Jars up to 130 mm across enter a glove box through a small airlock, of which this is the barrel. Distances are from the inner door's sealing face: two end flanges, each 12 mm thick with a 150 bore, have their outer faces at 0 and 312, and the barrel is welded between them and into the box's 3 mm stainless end wall at 73 to 76. At 186 it takes a 20 mm gauge stem on top and a 32 mm valve boss underneath, both welded in. It is pumped to vacuum and refilled with argon several times a day; we build 12 a year.

The barrel has to match the flanges' bore, weld to stainless and resist the air outside. Stainless 304 tube of 153/150 does this as bought, with no rolling. It is sawn to 312 - 2 x 12 = 288 mm, so it butts on the back of each flange and the bore runs on through both without a step. The valve boss does make one: its flat end stands 2 mm above the bore's floor, where a sliding jar would catch it. Once welded in, it must be ground flush with the bore.

The wall is 1.5 mm. One bar outside gives a hoop stress of 0.1 x 76.5 / 1.5 = 5 MPa, so buckling is the real question. For a short tube, 2.6 x 193 000 x (1.5 / 153)^2.5 / (288 / 153) comes to about 2.5 MPa, some 25 times the load.

Two holes are drilled on one line across the tube, 20 on top and 32 below. Each goes through one wall only.

The model, in OpenSCAD:

```openscad
// Mini tube. z = 0 is the inner door's sealing face, z runs along the barrel to the outer door, and +x is up.

$fn = 360;

BOSS_D = 32;
MINI_BORE = 150;
MINI_WALL = 1.5;
MINI_IN_X = 534;
MINI_OUT_X = 846;
MINI_FLANGE_T = 12;
MINI_PORT_X = 720;

MINI_OD = MINI_BORE + 2 * MINI_WALL;

eps = 0.1;

module annulus(outer, inner, z0, z1) {
    translate([0, 0, z0])
        difference() {
            cylinder(d = outer, h = z1 - z0);
            translate([0, 0, -eps])
                cylinder(d = inner, h = z1 - z0 + 2 * eps);
        }
}

// Cutter running towards +x from start.
module drill(d, start, depth) {
    translate(start)
        rotate([0, 90, 0])
            cylinder(d = d, h = depth);
}

difference() {
    annulus(MINI_OD, MINI_BORE, MINI_FLANGE_T, MINI_OUT_X - MINI_IN_X - MINI_FLANGE_T);
    drill(BOSS_D, [-MINI_OD, 0, MINI_PORT_X - MINI_IN_X], MINI_OD);
    drill(20, [0, 0, MINI_PORT_X - MINI_IN_X], MINI_OD);
}
```
